A conveyor's gear motor slips onto the machine's 35 mm shaft, which has a 10 mm wide key, is 115 mm long and has an M12 thread in its end; we need the output shaft that fits over it and passes on up to 470 Nm in either direction. Measured from the shoulder of the machine's shaft, it runs in two 50 mm bearings at 18 to 34 and 106 to 122 mm, with 50 mm lip seals against oil at 4 to 12 and 128 to 136 mm, and carries a gear wheel with a 54 mm bore at 42 to 78 mm on a 16 x 10 x 25 mm square-ended key, with a loose spacer between wheel and front bearing. The M12 screw pulls on a 34.8 mm disc that rests on a 35 mm bore circlip at 120 mm, and 5,000 shafts are needed a year.

The bore and the bearings leave little steel between them. The corners of the 3.3 mm deep bore keyway reach 21.4 mm from the axis, so 3.6 mm remains under a bearing. The wheel's keyseat is cut on the opposite side, where 3.5 mm remains. In line with the bore keyway it would leave only 0.2 mm.

The shaft is turned from C45, and its seats are ground. At 470 Nm the wheel's key presses with 470 Nm / 27 mm / (25 x 4 mm) = 174 MPa, which C45 stands.

One 59 mm collar locates both the wheel and the rear bearing. The wheel's seat is 0.02 mm tight, but starts with a lead 0.03 mm under size, so the wheel can still be turned until the key enters. The seal tracks are 49.9 mm, so the bearings pass over them freely, and 30 degree chamfers at both ends protect the seal lips.

The model, in CadQuery:

```python
"""Hollow shaft, along Z from the shoulder of the machine's shaft at z = 0.

The stations (..._X and the x in HOLLOW_STEPS) count from a plane 34 mm beyond that shoulder, so z = x + 34.
"""

import math
import cadquery as cq

BREAK = 0.5  # chamfer on turned edges

OUTPUT_BEARING_BORE, OUTPUT_BEARING_WIDTH = 50, 16
OUTPUT_SEAL_BORE = 50
CLIP_35_GROOVE, CLIP_35_SLOT = 37, 1.6
KEY_SEAT, KEY_WIDTH, KEY_HEIGHT, KEY_LENGTH, KEY_IN_SHAFT, KEY_X = 54, 16, 10, 25, 6, 25  # DIN 6885, form B with square ends
SNUG = 0.02
K6 = 0.01
PILOT, TRACK = 0.03, 0.1  # undersize of the lead on which a wheel turns until its key has entered, and of seal tracks (h11), which bearings pass freely
OUTPUT_WHEEL_X, OUTPUT_WHEEL_WIDTH = 14, 30

HUB_X = -33
REAR_HUB_X = 105
OUTPUT_BEARINGS_X = (-16, 72)
SPACER_OUTER, SPACER_WIDTH = 59, 8
SPACER_X = OUTPUT_BEARINGS_X[0] + OUTPUT_BEARING_WIDTH
HOLLOW_ENDS = (HUB_X - 1, REAR_HUB_X + 1)
HOLLOW_STEPS = [  # (diameter, x of the far end)
    (OUTPUT_SEAL_BORE - TRACK, OUTPUT_BEARINGS_X[0] - 1),
    (OUTPUT_BEARING_BORE + K6, SPACER_X + SPACER_WIDTH + BREAK),
    (KEY_SEAT - PILOT, OUTPUT_WHEEL_X + 2),
    (KEY_SEAT + SNUG, OUTPUT_WHEEL_X + OUTPUT_WHEEL_WIDTH),
    (SPACER_OUTER, OUTPUT_BEARINGS_X[1]),
    (OUTPUT_BEARING_BORE + K6, OUTPUT_BEARINGS_X[1] + OUTPUT_BEARING_WIDTH + 1),
    (OUTPUT_SEAL_BORE - TRACK, HOLLOW_ENDS[1]),
]
HOLLOW_LEADS = dict.fromkeys(HOLLOW_ENDS, 1.8)  # seal lead-ins to DIN 3760
BORE, BORE_KEY_W, BORE_KEY_DEPTH = 35.02, 10, 3.3  # 35 H7, of which the wheel's fit takes 0.01; keyway to DIN 6885, for the machine's shaft
BORE_LEAD = 1.2
BORE_CLIP_X = 86


def revolved(points):
    """A solid about Z from (radius, z) points."""
    return cq.Workplane("XZ").polyline(points).close().revolve(360, (0, 0, 0), (0, 1, 0))


def lead_in(d, side=BREAK):
    """The 30 degree chamfer at the mouth of a bore that runs up from z = 0."""
    return revolved([(0, 0), (d / 2 + side, 0), (d / 2 - side, 2 * side * math.sqrt(3)), (0, 2 * side * math.sqrt(3))])


def shaft_profile(shaft_x, steps, leads):
    """(radius, z) along a stepped shaft, with a 30 degree lead-in on each free edge."""
    radii, ends, points = [0, *(d / 2 for d, _ in steps), 0], [shaft_x, *(x for _, x in steps)], []
    for before, r, after, start, end in zip(radii, radii[1:], radii[2:], ends, ends[1:]):
        for x, neighbour, way in ((start, before, 1), (end, after, -1)):
            lead, z = leads.get(x, BREAK), x - shaft_x
            points += [(r - lead, z), (r, z + way * lead * math.sqrt(3))][::way] if 0 < lead < r - neighbour else [(r, z)]
    return points


length = HOLLOW_ENDS[1] - HOLLOW_ENDS[0]
profile = shaft_profile(HOLLOW_ENDS[0], HOLLOW_STEPS, HOLLOW_LEADS)
key_seat = (
    cq.Workplane("YZ", origin=(KEY_SEAT / 2 - KEY_IN_SHAFT, 0, KEY_X - HOLLOW_ENDS[0]))
    .slot2D(KEY_LENGTH + KEY_WIDTH, KEY_WIDTH, 90)
    .extrude(KEY_HEIGHT)
)

keyway_reach = BORE / 2 + BORE_KEY_DEPTH
bore = (
    cq.Workplane("XY")
    .circle(BORE / 2)
    .extrude(length)
    .union(cq.Workplane("XY").center(-keyway_reach / 2, 0).rect(keyway_reach, BORE_KEY_W).extrude(length))
)
mouth = lead_in(BORE, BORE_LEAD)
clip_groove = (
    cq.Workplane("XY", origin=(0, 0, BORE_CLIP_X - HOLLOW_ENDS[0]))
    .circle(CLIP_35_GROOVE / 2)
    .extrude(CLIP_35_SLOT)
)

result = (
    revolved([(0, 0), *profile, (0, length)])
    .cut(key_seat)
    .cut(bore)
    .cut(mouth)
    .cut(mouth.mirror("XY").translate((0, 0, length)))
    .cut(clip_groove)
)
```
